- Joins two servos of a walking robot's corner leg: one swings the leg, the next lifts it. Four a year.
- Datum: the vertical swing axis at x 0. The lift axis runs along y at x 50. Both servos are centred at z 0.
- On each axis two 21 mm horns face outward, 23.5 mm either side of centre. Each has four M2 threads on a 16.7 mm circle. Screws are M2 × 6 and must end short of the servo's case, 19.15 mm from centre.
- The link must slide on over fitted horns.
- The lift servo stalls at 2.84 N m, all through one horn.
- Case corners sweep 16.4 mm round each axis; plugs stand out 15.9 mm either side of the swing servo's centre line.
- On the front two legs a flat lead, 5.8 × 1.4 mm, runs down between the servos. It must be held off the lift servo and tied.
- The robot settles on this link when power fails.

Two forks at right angles must carry 2.84 N m between servos that turn close by. Printing makes that in one piece without tooling: carbon-fibre-filled PLA, nearly solid, standing on the lower swing cheek with support under the other three.

The forks share a 5 mm cross-shaped web from x 23.5 to 28.5, clear of plugs and case corners. Its inner corners have 6 mm fillets, and gusseted ribs stiffen both fork roots.

The cheeks are 3.55 mm thick. The driven one twists its side of the web: 2,840 / (0.29 × 24 × 5²) = 16 MPa, ribs not counted. Four screws there take 85 N each. Their seats are sunk to leave 2.15 mm of cheek, so the tips end 0.65 mm short of the case.

Each cheek stands 0.15 mm off its horn, with a bevelled mouth and a half ring that stops and centres it. A T-slot through the outer rib holds the lead against the web. The web has four 3 × 13 mm slots; on the front two legs the lower two take the tie.

CAD program (FreeCAD, mm):

```python
"""End hip link."""

import math

import FreeCAD as App
import Part
from FreeCAD import Vector

PATTERN_R = 8.35  # Lynxmotion SES pattern: four holes on a 16.7 circle
HORN_D = 21
HORN_FACE = 23.5
LINK_R = 12
FORK_PLAY = 0.15  # a side; the cheeks spring in as their screws are tightened
FORK_IN, FORK_OUT = HORN_FACE + FORK_PLAY, 27.2
ACCESS_D = 7
SCREW_BORE = 4.4
SCREW_FIT = 2.1  # drilled in a jig, so that the screws of a fork carry its torque as pins
CRADLE_PLAY, CRADLE_HEIGHT = 0.1, 1.2
HORN_SEAT = 25.8
LEAD_IN = 0.6
WALL = 4
RIB = 4
HIP_RIB = 3
GUSSET = 4
HIP_LENGTH, HIP_WEB_END, HIP_CHAMFER = 50, 28.5, 3.5
END_HIP_WEB, END_HIP_BLEND = 5, 6  # for the stronger servo's stall torque
TIE_SLOT, TIE_SLOT_Y, TIE_SLOT_Z = (13, 3), 6, 15
KEEPER, KEEPER_MOUTH = (1.8, 7.5), 3

XY = App.Placement()
XZ = App.Placement(Vector(0, 0, 0), App.Rotation(Vector(1, 0, 0), 90))


def extrude_both(wire, plane, amount):
    """A profile drawn in XY, extruded to both sides and placed on the plane."""
    face = Part.Face(wire)
    face.translate(Vector(0, 0, -amount))
    return face.extrude(Vector(0, 0, 2 * amount)).transformed(plane.toMatrix())


def mirrored_polygon(half):
    """A closed outline from its +y half."""
    points = [Vector(x, y, 0) for x, y in half]
    points += [Vector(x, -y, 0) for x, y in reversed(half)]
    return Part.makePolygon(points + points[:1])


def pattern_holes(centre, outward, face, seat):
    """The cutter for one cheek: an access hole and four counterbored screw holes."""
    origin = centre + outward * face
    inward = outward * -1
    along = Vector(1, 0, 0)
    across = outward.cross(along)
    cutters = [Part.makeCylinder(ACCESS_D / 2, WALL, origin, inward)]
    for way in (along, across, along * -1, across * -1):
        hole = origin + way * PATTERN_R
        screw = Part.makeCylinder(SCREW_FIT / 2, WALL, hole, inward)
        bore = Part.makeCylinder(SCREW_BORE / 2, face - seat, hole, inward)
        cutters.append(screw.fuse(bore))
    return cutters


def cheek(root, axis):
    """A cheek's outline, from its root to a round end about the axis."""
    tip = axis + math.copysign(LINK_R, axis - root)
    low, high = Vector(axis, -LINK_R, 0), Vector(axis, LINK_R, 0)
    end = Part.Arc(low, Vector(tip, 0, 0), high).toShape()
    sides = Part.makePolygon([high, Vector(root, LINK_R, 0), Vector(root, -LINK_R, 0), low])
    return Part.Wire([end] + sides.Edges)


def fork_rib(root, way, depth):
    """The rib across a fork's root, with a gusset at each cheek."""
    return mirrored_polygon([(root, FORK_IN), (root + way * (depth + GUSSET), FORK_IN), (root + way * depth, FORK_IN - GUSSET)])


def lead_in(tip, way, gap):
    """The wedge that opens a fork's mouth."""
    return mirrored_polygon([(tip - way * 3 * LEAD_IN, gap), (tip + way * 3 * LEAD_IN, gap + 2 * LEAD_IN)])


def cradles(plane):
    """A half ring inside each cheek, on the plane's +x side: it stops and centres the horn as the fork slides on"""
    outer = LINK_R - CRADLE_PLAY
    inner = HORN_D / 2 + CRADLE_PLAY
    outer_y = math.sqrt(outer**2 - LEAD_IN**2)
    inner_y = math.sqrt(inner**2 - LEAD_IN**2)
    a, b = Vector(LEAD_IN, -outer_y, 0), Vector(LEAD_IN, outer_y, 0)
    c, d = Vector(LEAD_IN, inner_y, 0), Vector(LEAD_IN, -inner_y, 0)
    outline = Part.Wire([
        Part.Arc(a, Vector(outer, 0, 0), b).toShape(),
        Part.LineSegment(b, c).toShape(),
        Part.Arc(c, Vector(inner, 0, 0), d).toShape(),
        Part.LineSegment(d, a).toShape(),
    ])
    rings = []
    for z in (FORK_IN - CRADLE_HEIGHT, -FORK_IN):
        face = Part.Face(outline)
        face.translate(Vector(0, 0, z))
        rings.append(face.extrude(Vector(0, 0, CRADLE_HEIGHT)).transformed(plane.toMatrix()))
    return rings


def hip_link():
    """Two forks at right angles on one cross-shaped web: swing axis along z, lift axis along y."""
    web = END_HIP_WEB
    web_start = HIP_WEB_END - web
    swing_fork = extrude_both(cheek(HIP_WEB_END, 0), XY, FORK_OUT)
    swing_fork = swing_fork.cut(extrude_both(cheek(web_start, 0), XY, FORK_IN))
    lift_fork = extrude_both(cheek(web_start, HIP_LENGTH), XZ, FORK_OUT)
    lift_fork = lift_fork.cut(extrude_both(cheek(HIP_WEB_END, HIP_LENGTH), XZ, FORK_IN))
    link = swing_fork.fuse(lift_fork).removeSplitter()

    corners = [e for e in link.Edges if abs(abs(e.CenterOfMass.y) - LINK_R) + abs(abs(e.CenterOfMass.z) - LINK_R) < 0.01]
    link = link.makeFillet(END_HIP_BLEND, corners)
    heels = [e for e in link.Edges if abs(e.CenterOfMass.x - HIP_WEB_END) < 0.01 and abs(e.CenterOfMass.z) > FORK_OUT - 0.01]
    heels += [e for e in link.Edges if abs(e.CenterOfMass.x - web_start) < 0.01 and abs(e.CenterOfMass.y) > FORK_OUT - 0.01]
    link = link.makeChamfer(HIP_CHAMFER, heels)

    link = link.fuse(extrude_both(fork_rib(HIP_WEB_END, 1, HIP_RIB), XY, RIB / 2))
    link = link.fuse(extrude_both(fork_rib(web_start, -1, HIP_RIB), XZ, RIB / 2))
    # A T-slot through the rib keeps the hip lead on the web, away from the turning servo
    keeper = Part.makeBox(KEEPER[0], KEEPER[1], 2 * RIB, Vector(HIP_WEB_END, -KEEPER[1] / 2, -RIB))
    mouth = Part.makeBox(2 * HIP_RIB, KEEPER_MOUTH, 2 * RIB, Vector(HIP_WEB_END, -KEEPER_MOUTH / 2, -RIB))
    link = link.cut(keeper.fuse(mouth))

    lift_plane = App.Placement(Vector(HIP_LENGTH, 0, 0), App.Rotation(Vector(0, 0, 1), 180) * XZ.Rotation)
    link = link.multiFuse(cradles(XY) + cradles(lift_plane)).removeSplitter()

    for y in (-TIE_SLOT_Y, TIE_SLOT_Y):
        for z in (-TIE_SLOT_Z, TIE_SLOT_Z):
            corner = Vector(web_start, y - TIE_SLOT[1] / 2, z - TIE_SLOT[0] / 2)
            link = link.cut(Part.makeBox(web, TIE_SLOT[1], TIE_SLOT[0], corner))
    link = link.cut(extrude_both(lead_in(-LINK_R, -1, FORK_IN), XZ, LINK_R))
    link = link.cut(extrude_both(lead_in(HIP_LENGTH + LINK_R, 1, FORK_IN), XY, LINK_R))
    for side in (-1, 1):
        holes = pattern_holes(Vector(0, 0, 0), Vector(0, 0, side), FORK_OUT, HORN_SEAT)
        holes += pattern_holes(Vector(HIP_LENGTH, 0, 0), Vector(0, side, 0), FORK_OUT, HORN_SEAT)
        for hole in holes:
            link = link.cut(hole)
    return link.removeSplitter()


result = hip_link()
Part.show(result)
```
